Please design the pin that takes the clamping force in a small hand plane. It spans two cast brass walls, each 2.0 mm thick, with inner faces 8.4 mm and outer faces 12.4 mm apart. Between them an 8.0 mm wide clamp bar pulls up on it with 800 N, through a round groove of 2.0 mm radius.

Taking the pin's axis as datum, the blade's top face lies 4.88 mm below it. The clamp's 3.5 mm thick front must slide through between blade and pin when loosened. The nearest edge of the wall is 2.83 mm from the axis.

Fingers grip the outer faces, so nothing may stand out or work loose there. Quantity: 3,000 a year.

Room below the axis is 4.88 − 3.5 = 1.38 mm, so the pin must be under 2.75 mm thick. I take 2.5 mm drawn rod, which leaves 0.13 mm for the clamp to pass and 1.6 mm of wall above the hole.

With the load at the clamp's edges and support at mid-wall, bending is 400 × 1.2 / 1.53 = 313 MPa. With the clamp against one wall it nears 350 MPa; half-hard C260 yields at about 360, so little is spare. A 2 mm pin would see about 610 MPa. C260 can also be peened.

A plain press fit could creep out into the fingers, so I rivet the ends. Each head is 3.0 mm across and 0.6 mm deep, on a 118° drill cone, and takes up 0.3 mm of extra rod. The rod is parted longer than that at each end and sanded level with the walls at 12.4 mm.

The part in CadQuery (millimetres):

```python
"""Cross pin."""

from math import radians, tan
import cadquery as cq

WIDTH = 12.4
PIN_D = 2.5
SINK_D = 3.0  # its heads
SINK_DEPTH, DRILL_POINT = 0.6, 118.0  # the drilled recesses that the heads fill

under_head, taper = WIDTH / 2 - SINK_DEPTH, (SINK_D - PIN_D) / 2 / tan(radians(DRILL_POINT / 2))

pin = (
    cq.Workplane("XZ")
    .polyline(
        [
            (0, -WIDTH / 2),
            (SINK_D / 2, -WIDTH / 2),
            (SINK_D / 2, -under_head),
            (PIN_D / 2, -under_head + taper),
            (PIN_D / 2, under_head - taper),
            (SINK_D / 2, under_head),
            (SINK_D / 2, WIDTH / 2),
            (0, WIDTH / 2),
        ]
    )
    .close()
    .revolve(360, (0, 0, 0), (0, 1, 0))
)

result = pin
```
